A robot's cutter gearbox hangs between two slides on upright columns, and this is the far one; six a year. The origin is on the 18 mm column's axis at the slide's mid-height, x forward, y away from the gearbox, z up. The slide takes two bushes 20 × 20 mm and two wipers 22 × 3. The gearbox's side lies at y −24, with M6 threads at x 47.5, z ±13, and a 4 mm dowel at x 37, z 0. A lifting tube with an M19 thread and a 22 mm shoulder stands at x 32.9, y −2.4; its shoulder bears at z 32 and its nut at z 40. Below it a bellows 25 mm across folds up. A top plate takes M4 screws at x 21 and 45, y −20. Stops meet the slide at z ±40. A proximity switch 8 mm across looks at its back from x −14, y −7. The tube pushes with 425 N. Wet grit is about.

The slide is a sleeve, a wall and a lug in one piece, milled from 6061 and hard anodised. The stops give its height of 80 mm. The bushes go near the ends, behind the wipers, so their centres are 53 apart and resist tipping well.

The sleeve is 26 mm across. Its back corner toward the gearbox is left square, so the switch sees a flat face 1 mm away instead of a curve.

An 8 mm wall lies against the gearbox, with clearance holes for the M6 screws and a dowel hole that sets the height. At the top an 8 mm lug takes the tube through a 19.3 hole; the 0.3 of play lets the tube find its own axis before its nut is tightened. The lug bends with 425 × 13.6 mm = 5.8 N m where it meets the wall, about 15 MPa. Below the lug the slide is cut open from x 19 on, which clears the bellows by just over 1 mm.

The part in build123d (millimetres):

```python
"""Far slide."""

import math
from build123d import *

PITCH = {2.5: 0.45, 3: 0.5, 4: 0.7, 5: 0.8, 6: 1, 8: 1.25, 10: 1.5}  # ISO 261, coarse
CLEARANCE = {2.5: 2.9, 3: 3.4, 4: 4.5, 5: 5.5, 6: 6.6, 8: 9}  # ISO 273, medium
LEAD = 0.5
DOWEL = 4
HEAD_X = 65
COLUMN_D, COLUMN_X, COLUMN_Y = 18, 14, 57
CHAIN_PITCH = 8
CHAIN_LINKS = 26
SPROCKET_TEETH = 11
CHAIN_CENTRES = CHAIN_PITCH * (CHAIN_LINKS - SPROCKET_TEETH) / 2
CHAIN_ANGLE = 2 * 360 / SPROCKET_TEETH  # two teeth off the middle, so that both rows of the motor's sprocket stand in line
FEED_MOTOR_X = 22
SCREW_X = FEED_MOTOR_X + CHAIN_CENTRES * math.cos(math.radians(CHAIN_ANGLE))
SCREW_Y = CHAIN_CENTRES * math.sin(math.radians(CHAIN_ANGLE))
SPINDLE_X = 140
SLIDE_HEIGHT = 80
SLEEVE_D = 26
SLIDE_LUG = 8
SLIDE_WALL = 8
SLIDE_RECESS_X = 19
SLIDE_NOSE = 56
GUIDE_BUSH_D = 20
TUBE_THREAD = 19
TUBE_PLAY = 0.3
COLUMN_WIPER = (COLUMN_D, 22, 3)
BOX_HALF = 33
BOX_SCREW_X, BOX_SCREW_Z, BOX_DOWEL_X = -13.5, 13, -24
NECK_SCREW_X = (-40, -16)
UP = (0, 0, 1)
DOWN = (0, 0, -1)
FAR = (0, 1, 0)
HANGING = (Align.CENTER, Align.CENTER, Align.MAX)
SIDES = (-1, 1)


def facing(way, points):
    """Places on a face that looks along way."""
    return [Location(Plane(point, z_dir=way)) for point in points]


def sunk(places, depth):
    return [place * Pos(0, 0, -depth) for place in places]


def hole(places, d, depth, lead=0):
    with Locations(*places):
        Cylinder(d / 2, depth, align=HANGING, mode=Mode.SUBTRACT)
        if lead:
            Cone(d / 2, d / 2 + lead, lead, align=HANGING, mode=Mode.SUBTRACT)


def tapped(places, d, depth):
    """A blind thread, drilled two pitches deeper."""
    hole(places, d, depth)
    hole(places, d - PITCH[d], depth + 2 * PITCH[d])


SLIDE_DX, SLIDE_INNER = SPINDLE_X - HEAD_X - COLUMN_X, COLUMN_Y - BOX_HALF  # the spindle and the gearbox's side, from the column
SLIDE_TUBE = (SCREW_X - COLUMN_X, COLUMN_Y - SCREW_Y)


def make_slide():
    """The near one, about the middle of its column. Its lug holds the screw tube; below that it is open for the bellows."""
    wall, half, r = SLIDE_INNER - SLIDE_WALL, SLIDE_HEIGHT / 2, SLEEVE_D / 2
    with BuildPart() as slide:
        with BuildSketch() as outline:
            Circle(r)
            Polygon((6, -9), (25, -12), (41, -12), (49, -4), (SLIDE_NOSE, wall), (SLIDE_NOSE, SLIDE_INNER), (6, SLIDE_INNER), (6, r), (-r, r), (-r, 0), align=None)  # the square corner passes the limit switch
            fillet([v for v in outline.vertices() if 0 < v.X < r and abs(v.Y) < r + 0.01], 8.5)
        extrude(amount=half, both=True)
        with BuildSketch(Plane.XZ.offset(-wall)):
            with Locations((SLIDE_RECESS_X, half - SLIDE_LUG)):
                RectangleRounded(SLIDE_NOSE, SLIDE_HEIGHT, 3.2, align=(Align.MIN, Align.MAX))
        extrude(amount=SLIDE_NOSE, mode=Mode.SUBTRACT)
        ends = facing(UP, [(0, 0, half)]) + facing(DOWN, [(0, 0, -half)])
        hole(ends, *COLUMN_WIPER[1:], 0.3)
        hole(sunk(ends, COLUMN_WIPER[2]), GUIDE_BUSH_D, half, LEAD)
        hole(facing(UP, [(*SLIDE_TUBE, half)]), TUBE_THREAD + TUBE_PLAY, SLIDE_LUG)
        tapped(facing(UP, [(SLIDE_DX + x, SLIDE_INNER - SLIDE_WALL / 2, half) for x in NECK_SCREW_X]), 4, 9)
        hole(facing(FAR, [(SLIDE_DX + BOX_SCREW_X, SLIDE_INNER, s * BOX_SCREW_Z) for s in SIDES]), CLEARANCE[6], SLIDE_WALL)
        hole(facing(FAR, [(SLIDE_DX + BOX_DOWEL_X, SLIDE_INNER, 0)]), DOWEL, 5.5)
    return slide.part


with BuildPart() as slide:
    add(mirror(make_slide(), Plane.XZ, mode=Mode.PRIVATE))

result = slide.part
```
